- Two of these surround the base of a pallet lift and clamp the collar of its bellows. They come off for service, with the module in place.
- Heights are from the carrier's deck, on which the base stands; lengths from the base's middle.
- Behind the rim: an upright flange, 1258 x 864 mm over its outside and 24 mm high, with its corners left open at 45 degrees. The fabric collar, 1 mm thick and 20 mm deep, hangs over it.
- Threads in the flange: M3, 14 mm up. On each long side five, 280 mm apart about the middle; on each short side two, 115 mm either side of the middle.
- The bellows above measures 1248 x 854 mm and must move freely inside.
- The lift's deck comes down over the rim. At its lowest, the underside of the skirt along each long side slopes from 71 mm up, 438 mm from the middle, to 52 mm up, 472 mm from the middle. A finger on the rim needs 25 mm of room.
- The carrier's deck ends at 1350 x 920 mm.
- People brush past: nothing may stand out.
- 160 a year.

A clamp that comes off sideways has to be split. I split it at the middle of the short sides, so both halves are one part: a long side with two short legs.

It is a strip of 2 mm DC01, laser-cut, with four 45 degree bends that follow the mitred corners, then powder-coated. No corner needs a weld. The inside measures 1260 x 866 mm, which is the flange plus 1 mm of collar all round.

Seven M3 screws hold each half. The holes are countersunk to 6.8 mm, 1.7 mm deep in the 2 mm sheet, so the heads lie flush.

At 44 mm high the rim stands 20 mm above the flange and shields the lowest folds from knocks, with 6 mm between them. It can't be higher: the lowered skirt passes 25 mm from its top edge, just the room that a finger needs.

Each leg stops 0.5 mm short of the middle, so the halves pull tight on the collar before they meet.

CAD program (CadQuery, mm):

```python
"""Rim half."""

import math
import cadquery as cq

SIDES = (1, -1)
CLEAR = {3: 3.4, 4: 4.5, 5: 5.5, 6: 6.6, 8: 9}
SEAM = 0.5
RIM_L, RIM_W, RIM_H, RIM_T, RIM_R, RIM_MITRE = 632, 435, 44, 2, 4, 30
RIM_SCREW_XS, RIM_SCREW_Y, RIM_SCREW_Z, RIM_SINK = [k * 280 for k in range(-2, 3)], 115, 14, 6.8  # flush


def octagon(x, y, mitre, inset=0):
    """The corners of a rectangle of those half sizes with mitred corners, set in by inset."""
    x, y, mitre = x - inset, y - inset, mitre - inset * (2 - math.sqrt(2))
    half = [(x, mitre - y), (x, y - mitre), (x - mitre, y), (mitre - x, y)]
    return half + [(-u, -v) for u, v in half]


def half_block(inset, radius):
    """A solid half octagon from the seam up, set in by inset, with rounded corners."""
    corners = octagon(RIM_L, RIM_W, RIM_MITRE, inset)[1:5]
    return (
        cq.Workplane("XY")
        .polyline([(corners[0][0], SEAM), *corners, (corners[-1][0], SEAM)])
        .close()
        .extrude(RIM_H)
        .edges("|Z")
        .edges("not <Y")
        .fillet(radius)
    )


rim = half_block(0, RIM_R + RIM_T).cut(half_block(RIM_T, RIM_R))

long_side = cq.Plane(origin=(0, RIM_W, RIM_SCREW_Z), xDir=(1, 0, 0), normal=(0, 1, 0))
rim = (
    rim.copyWorkplane(cq.Workplane(long_side))
    .pushPoints([(x, 0) for x in RIM_SCREW_XS])
    .cskHole(CLEAR[3], RIM_SINK, 90, depth=RIM_T + 1)
)
for s in SIDES:
    end = cq.Plane(origin=(s * RIM_L, 0, RIM_SCREW_Z), xDir=(0, 1, 0), normal=(s, 0, 0))
    rim = (
        rim.copyWorkplane(cq.Workplane(end))
        .pushPoints([(RIM_SCREW_Y, 0)])
        .cskHole(CLEAR[3], RIM_SINK, 90, depth=RIM_T + 1)
    )

result = rim
```
